- One of two equal brackets that clamp a choke's laminated core from front and back, and stand it on a sheet floor. 800 a year.
- Datum: the middle of the core's underside, which is 6 above the floor.
- The core is 150 wide, 50 deep and 127 high. It has holes for M6 bolts from front to back, 62.5 to either side, at heights 20.5 and 114.5.
- The coil stands 22 out of the core's front and back. It is 94 wide and reaches from height 30 to 95. Its former is 55 wide, stands 2.5 out of the core's front and back, and reaches from height 25 to 100. Its two terminals rise above the core, in front of it.
- The brackets go on from front and back, after the coil.
- Floor studs, M6: 62 to either side and 56 to front and back. Their nuts are tightened from above.
- The choke weighs about 9 kg; allow for twice its weight.

The coil bulges out exactly where a clamping plate would lie, so the upright is cut to a U. The opening is 100 mm wide, 3 mm clear of the coil on each side, and starts 6 mm under it, which leaves 1 mm under its former. It is open at the top: a bar across there would strike the coil's terminals as the front bracket slides on.

What remains are two arms 25 mm wide that press on the core's outer limbs up to its full height, joined by a band at the bottom. Four 7 mm holes take the clamping bolts.

The foot turns outward by 42 mm. Its stud holes lie 29 mm out from the upright, where a socket reaches the nuts from above.

It is one laser-cut piece of 2 mm DC01 with a single bend, zinc plated. Twice the choke's weight puts 88 N on each bracket. At 30 mm from the studs, over 150 mm of width, that bends the foot with 88 × 30 / 100 = 26 MPa.

The part in FreeCAD (millimetres):

```python
"""Choke frame."""

import math
import FreeCAD as App
import Part
from FreeCAD import Vector

UP = Vector(0, 0, 1)
BACK = Vector(0, 1, 0)
T = 1.5
BRACKET_T = 2
PLATE_T = 3
RELIEF = 10
FLOOR = RELIEF + T
CHOKE_AT, CHOKE, CHOKE_GAP = (210, 100, FLOOR + 6), 150, 2  # EI core 150
CHOKE_FOOT = 42
CHOKE_BOLTS = (124, 112)


def about(size, middle=0):
    return middle - size / 2, middle + size / 2


def corners(size, middle=(0, 0)):
    return [(u, v) for u in about(size[0], middle[0]) for v in about(size[1], middle[1])]


def fold(axis_x, points, t):
    """Folded sheet, an L in y and z. The outer face runs through the points; inside radius t."""
    (y, top), (_, low), (end, _) = points
    x = axis_x[0]
    r = t
    middle = Vector(x, y + t + r, low + t + r)

    def bend(radius):
        k = radius * math.sqrt(0.5)
        return Part.Arc(middle + Vector(0, -radius, 0), middle + Vector(0, -k, -k), middle + Vector(0, 0, -radius)).toShape()

    def line(a, b):
        return Part.LineSegment(Vector(x, *a), Vector(x, *b)).toShape()

    profile = Part.Wire([
        line((y, top), (y, middle.z)),
        bend(r + t),
        line((middle.y, low), (end, low)),
        line((end, low), (end, low + t)),
        line((end, low + t), (middle.y, low + t)),
        bend(r),
        line((y + t, middle.z), (y + t, top)),
        line((y + t, top), (y, top)),
    ])
    return Part.Face(profile).extrude(Vector(axis_x[1] - x, 0, 0))


CHOKE_HOLES = [(x, z) for x in about(CHOKE * 5 / 6) for z in (CHOKE / 12 + 8, CHOKE * 3 / 4 + CHOKE_GAP)]
FLOOR_STUDS = [Vector(x, y, RELIEF) for x, y in corners(CHOKE_BOLTS, CHOKE_AT)]  # their heads are flush, so that nothing stands out under the floor
CLEAR = {3: 3.4, 4: 4.5, 5: 5.5, 6: 7, 8: 9, 10: 11}

y, low = CHOKE / 6, FLOOR - CHOKE_AT[2]
frame = fold(about(CHOKE), [(y, CHOKE * 5 / 6 + CHOKE_GAP), (y, low), (y + CHOKE_FOOT, low)], BRACKET_T)

left, right = about(CHOKE * 2 / 3)
bottom = CHOKE / 6 - 1
window = Part.makeBox(right - left, BRACKET_T, CHOKE - bottom, Vector(left, y, bottom))
window = window.makeFillet(3, [e for e in window.Edges if abs(e.Length - BRACKET_T) < 1e-6])

choke_holes = [Part.makeCylinder(CLEAR[6] / 2, BRACKET_T, Vector(x, y, z), BACK) for x, z in CHOKE_HOLES]
stud_holes = [Part.makeCylinder(CLEAR[6] / 2, T + PLATE_T, at - Vector(*CHOKE_AT), UP) for at in FLOOR_STUDS]

for tool in [window] + choke_holes + stud_holes:
    frame = frame.cut(tool)

result = frame.removeSplitter()
Part.show(result)
```
